The output carrier turns the robot's link and holds the lower ends of two crankshafts. Datum: the link's face and the main axis.
- Link: ISO 9409-1-125-6-M10, 80 mm spigot 7 high. More screws may go on its circle. Torque reaches 2,450 N m.
- Lip seal, 175 mm, at 4.3 to 14.3 mm. Main bearing, 164 mm bore, at 15 to 32.
- Two tapered bearings' outer rings, 35 mm, at 19.25 to 29.25, on the crank line 61.25 mm either side of the axis.
- Two discs fill 32 to 54 mm and orbit by 1.3 mm. Their six 36 mm windows lie on a 61.25 mm radius, at 45, 90 and 135 degrees from the crank line and opposite.
- A removable plate at 54.5 mm holds the cranks' upper ends. It passes on 1,225 N m and must always return to the same place.
- A cable tube's flange seats at 16 mm, with a 57 mm spigot and six M4 screws on a 67 mm circle.
- 2,000 a year.

The plate can only be reached through the discs' windows, so six posts grow from the carrier's floor. Sand casting in steel brings them along, where solid stock would have to be milled away around them.

A window that orbits by 1.3 mm leaves 33.4 mm free. The posts are 30 mm and keep 1.7 mm all round. Their feet have 2 mm fillets that end below the discs.

Four posts have M10 threads and two have 10 mm dowel holes. One dowel stands 3 mm off its post's middle, so the plate goes back only as it was ground. Crank seats and bearing seats are ground with the plate in place.

At the link, 2,450 N m on a 62.5 mm radius is 39 kN. By friction at 0.15, six screws would need 44 kN each and ten need 26 kN, so there are ten threads.

The wall outside each crank bearing is only 3.25 mm; the main bearing's ring surrounds it.

The part in CadQuery (millimetres):

```python
"""Output carrier."""

from math import cos, hypot, radians, sin, tan
import cadquery as cq

EDGE = 0.5  # lead-in and broken edge
RIM_EDGE = 1
TIGHT = 0.01  # k5 to m5 journal in a bearing's ring
DOWEL_GRIP = 0.02
DRILL_POINT = 140
STAGE_MODULE, SUN_TEETH, SPUR_TEETH = 1.25, 61, 37
CRANK_R = STAGE_MODULE * (SUN_TEETH + SPUR_TEETH) / 2
CRANK_ANGLES = (0, 180)
MAIN_BORE = 164
MAIN_W = 17
MAIN_OUTER_W = 14
TAPER_OD = 35
TAPER_W = 11.75
WASHER_T = 1
SEAL_BORE = 175
CUP_SEAT_D = TAPER_OD - 0.01
OUTPUT_LEAD = 1.5
OUTPUT_LEAD_L = 3
HOUSING_H = 64
PIN_RING_W = 22
PIN_RING_TOP = HOUSING_H - MAIN_OUTER_W
PIN_RING_FOOT = PIN_RING_TOP - PIN_RING_W
HOUSING_Z = 4  # the output face stands proud
DISCS_Z, DISCS_TOP = HOUSING_Z + PIN_RING_FOOT, HOUSING_Z + PIN_RING_TOP
PLATE_GAP, CARRIER_GAP = 0.5, 2.5  # the plate and the carrier's cast floor stand back from the discs
PLATE_Z = DISCS_TOP + PLATE_GAP
FLANGE_H = DISCS_Z - MAIN_W
CARRIER_H = DISCS_Z - CARRIER_GAP
RECESS_D, RECESS_H, HOLLOW_D = 80, 16, 57
OUTPUT_R, OUTPUT_THREAD, OUTPUT_THREAD_L = 62.5, 10, 16
OUTPUT_ANGLES = (30, 60, 90, 120, 150, 210, 240, 270, 300, 330)
OUTPUT_PIN_D, OUTPUT_PIN_L = 10, 10
POST_D, POST_FILLET = 30, 2  # milled
SCREW_ANGLES, DOWEL_ANGLES = (45, 135, 225, 315), (90, 270)
POST_ANGLES = sorted(SCREW_ANGLES + DOWEL_ANGLES)
SCREW_D = 10
POST_THREAD_L = 20
DOWEL_D = 10
DOWEL_DEPTH = 15
DOWELS_Y = (CRANK_R, 3 - CRANK_R)  # one stands off its post's middle: the plate goes back only as it was ground with the carrier
CUP_Z = DISCS_Z - WASHER_T - TAPER_W
CUP_RELIEF_D, CUP_RELIEF_H = 29, 2
TUBE_SCREWS = 6
TUBE_SCREW_R = 33.5
TUBE_SCREW_D = 4
TUBE_THREAD_L = 8
PITCH = {4: 0.7, 8: 1.25, 10: 1.5}  # ISO 261 coarse threads
TAP_ROOM = 3  # pitches drilled past a blind thread

CARRIER_OUTSIDE = [
    (SEAL_BORE - 2 * OUTPUT_LEAD, 0), (SEAL_BORE, OUTPUT_LEAD_L), (SEAL_BORE, FLANGE_H, EDGE),
    (MAIN_BORE + TIGHT, FLANGE_H), (MAIN_BORE + TIGHT, CARRIER_H, RIM_EDGE)]
CARRIER_INSIDE = [(RECESS_D, 0, RIM_EDGE), (RECESS_D, RECESS_H), (HOLLOW_D, RECESS_H, RIM_EDGE), (HOLLOW_D, CARRIER_H, RIM_EDGE)]
POST_OUTSIDE = [(POST_D, CARRIER_H), (POST_D, PLATE_Z, EDGE)]


def polar(r, angle):
    return r * cos(radians(angle)), r * sin(radians(angle))


def on_circle(r, angles, z=0):
    return [(*polar(r, angle), z) for angle in angles]


def chamfered(corners):
    """The points of a closed outline with its chamfers laid in."""
    points = []
    for k, (d, z, *edge) in enumerate(corners):
        if not edge:
            points.append((d, z))
            continue
        for to_d, to_z, *_ in (corners[k - 1], corners[(k + 1) % len(corners)]):
            share = edge[0] / hypot((to_d - d) / 2, to_z - z)
            points.append((d + (to_d - d) * share, z + (to_z - z) * share))
    return points


def revolved(outline):
    """The solid of a closed outline of (radius, z) points, turned about Z."""
    return cq.Workplane("XZ").polyline(outline).close().revolve(360, (0, 0, 0), (0, 1, 0))


def turned(outside, inside=None):
    """A turned piece; solid if it has no inside."""
    inside = inside or [(0, outside[0][1]), (0, outside[-1][1])]
    return revolved([(d / 2, z) for d, z in chamfered(outside + inside[::-1])])


def drilled(d, depth, mouth=EDGE, thread=0, thread_l=0):
    """The solid of a blind hole from z = 0 down: chamfer, thread, full diameter and the drill's point."""
    top = thread or d
    steps = [(thread / 2, -thread_l), (d / 2, -thread_l)] if thread else []
    point = depth + d / 2 / tan(radians(DRILL_POINT / 2))
    return revolved([(0, 0), (top / 2 + mouth, 0), (top / 2, -mouth), *steps, (d / 2, -depth), (0, -point)])


def tap_drill(thread, length):
    """Diameter and depth of the hole for a blind thread."""
    return thread - PITCH[thread], length + TAP_ROOM * PITCH[thread]


def tapped(thread, length):
    return drilled(*tap_drill(thread, length), mouth=0.3, thread=thread, thread_l=length)


def placed(piece, points):
    """Copies of a piece at the points."""
    return cq.Workplane("XY").pushPoints(points).eachpoint(lambda loc: piece.val().moved(loc))


def upward(hole):
    """A hole turned over, to go in from below."""
    return hole.rotate((0, 0, 0), (1, 0, 0), 180)


def floor_rim(d):
    """Picks the circles of diameter d on the carrier's cast floor."""
    return lambda edge: abs(edge.radius() - d / 2) < 0.01 and abs(edge.Center().z - CARRIER_H) < 0.01


carrier = (
    turned(CARRIER_OUTSIDE, CARRIER_INSIDE)
    .union(placed(turned(POST_OUTSIDE), on_circle(CRANK_R, POST_ANGLES)))
    .edges("%CIRCLE").filter(floor_rim(POST_D)).fillet(POST_FILLET)
    .cut(placed(tapped(SCREW_D, POST_THREAD_L), on_circle(CRANK_R, SCREW_ANGLES, PLATE_Z)))
    .cut(placed(drilled(DOWEL_D - DOWEL_GRIP, DOWEL_DEPTH + 1), [(0, y, PLATE_Z) for y in DOWELS_Y]))
)

# seats of the lower tapered bearings
carrier = (
    carrier.copyWorkplane(cq.Workplane("XY", origin=(0, 0, CARRIER_H)))
    .pushPoints(on_circle(CRANK_R, CRANK_ANGLES))
    .cboreHole(CUP_RELIEF_D, CUP_SEAT_D, CARRIER_H - CUP_Z, CARRIER_H - CUP_Z + CUP_RELIEF_H)
    .edges("%CIRCLE").filter(floor_rim(CUP_SEAT_D)).chamfer(EDGE)
)

# output face
tube_angles = [k * 360 / TUBE_SCREWS for k in range(TUBE_SCREWS)]
carrier = (
    carrier
    .cut(placed(upward(tapped(OUTPUT_THREAD, OUTPUT_THREAD_L)), on_circle(OUTPUT_R, OUTPUT_ANGLES)))
    .cut(placed(upward(drilled(OUTPUT_PIN_D, OUTPUT_PIN_L)), [(OUTPUT_R, 0, 0)]))
    .cut(placed(upward(tapped(TUBE_SCREW_D, TUBE_THREAD_L)), on_circle(TUBE_SCREW_R, tube_angles, RECESS_H)))
)

result = carrier
```
